At the robot's wrist, the actuator that turns the hand sideways must itself rock up and down by 60 degrees each way. Design its carrier.

The datum is the rocking axis, along X, at the middle of the wrist.
- Actuator: 40 mm across and 48 long, lying fore and aft. Its foot is 22 mm behind the axis, with four M3 threads on a 32 mm circle, at 45 degrees to the vertical. Its cable sockets are on top and below, 8.5 mm from the foot.
- Bearings: one each side, 10 mm bore, 5 wide, from X 28 to 33. They sit in forearm rails whose inner faces are 58 mm apart.
- Push rod: drives the carrier on the +X side, through a pin 26 mm behind the axis with a 5 mm shank, 5 mm long. Rod and pin head take the room from X 24 to 28.2.

The rod pushes with up to 850 N at the ends of travel, and the hand carries 5 kg. We need 100 a year.

A U-shaped carrier fits: a back plate behind the actuator's foot and a cheek on each side. Top and bottom stay open for the cable sockets.

It is milled from a block of 7075, with the trunnions cut from the solid. That leaves no joint in the path of the 850 N. Cheeks 3.5 mm thick leave 0.5 mm beside the actuator and end at X 24, where the rod's room begins. From there a 12 mm stub reaches the bearing's shoulder at X 28, and a 9.98 mm journal carries the ring in retaining compound. If one bearing took the whole rod force, the stub's root would see 850 × 6.5 / 170 = 33 MPa. The cheek just behind the stub is the weaker place. It is 23 mm high there, and its middle lies 8.25 mm inside the bearing's. At the ends of travel the rod pulls mostly along the cheek and bends it across its 3.5 mm: with the whole force, 850 × 8.25 / (23 × 3.5² / 6) = 149 MPa, under a third of the 500 MPa at which 7075-T6 yields.

The back plate is 9 mm thick, because the rod pin's 5 mm hole runs into its edge. The pin is pressed in. The plate also sinks the heads of the four M3 screws by 4 mm. The cheeks taper toward the trunnions.

CAD program (CadQuery, mm):

```python
"""Wrist cradle. Holds the yaw actuator. Its trunnions are milled from the solid."""

import cadquery as cq

RAIL_X = 29
CRANK_R = 26
ROD_PIN_SHANK = 5
ROD_PIN_SEAT = 5
TRUNNION_X = RAIL_X - 1  # the shoulders that the wrist's bearings stop on
CRADLE_X = 24
SERVO_D = 40
WRIST_L = 48  # length of the wrist's actuators, which have a brake
YAW_Y = -26  # output face of the wrist yaw actuator
BEARINGS = {"6805": (25, 37, 7), "6802": (15, 24, 5), "6801": (12, 21, 5), "6800": (10, 19, 5)}
SLIP = 0.02
FAR = 600

CLEARANCE = {2: 2.4, 2.2: 2.6, 2.5: 2.9, 2.9: 3.4, 3: 3.4, 3.9: 4.5, 4: 4.5, 5: 5.5, 6: 6.6}
HEAD_D = {2: 3.8, 2.2: 4.2, 2.5: 4.5, 2.9: 5.5, 3: 5.5, 3.9: 7.4, 4: 7, 5: 8.5, 6: 10}

SCREW_D, SCREW_GRIP, SCREW_PCD = 3, 5, 32  # ISO4762 M3x10, into the actuator's foot

inner, foot, back, (journal, _, width) = SERVO_D / 2 + 0.5, YAW_Y + WRIST_L, CRANK_R + 5, BEARINGS["6800"]

cradle = (
    cq.Workplane("YZ")
    .polyline([(back, -16), (back, 16), (foot - 2, 16), (-8, 7), (-8, -7), (foot - 2, -16)])
    .close()
    .extrude(CRADLE_X, both=True)
    .faces("<Y").edges("|X").fillet(8)
)

# Trunnions
cradle = cradle.union(cq.Workplane("YZ").circle(journal / 2 + 1).extrude(TRUNNION_X, both=True))
cradle = cradle.union(cq.Workplane("YZ").circle((journal - SLIP) / 2).extrude(TRUNNION_X + width, both=True))

# Room for the actuator
cradle = cradle.cut(
    cq.Workplane("XY").box(2 * inner, FAR, FAR, centered=(True, False, True)).translate((0, foot - FAR, 0))
)

# Seat of the rod pin
cradle = cradle.cut(
    cq.Workplane("YZ", origin=(CRADLE_X, CRANK_R, 0)).circle(ROD_PIN_SHANK / 2).extrude(-ROD_PIN_SEAT - 1.5)
)

# Counterbored holes for the actuator's screws
cradle = (
    cradle.copyWorkplane(cq.Workplane("ZX", origin=(0, back, 0)))
    .polarArray(SCREW_PCD / 2, 45, 360, 4)
    .cboreHole(CLEARANCE[SCREW_D], HEAD_D[SCREW_D] + 0.6, back - foot - SCREW_GRIP, back - foot)
)

result = cradle
```
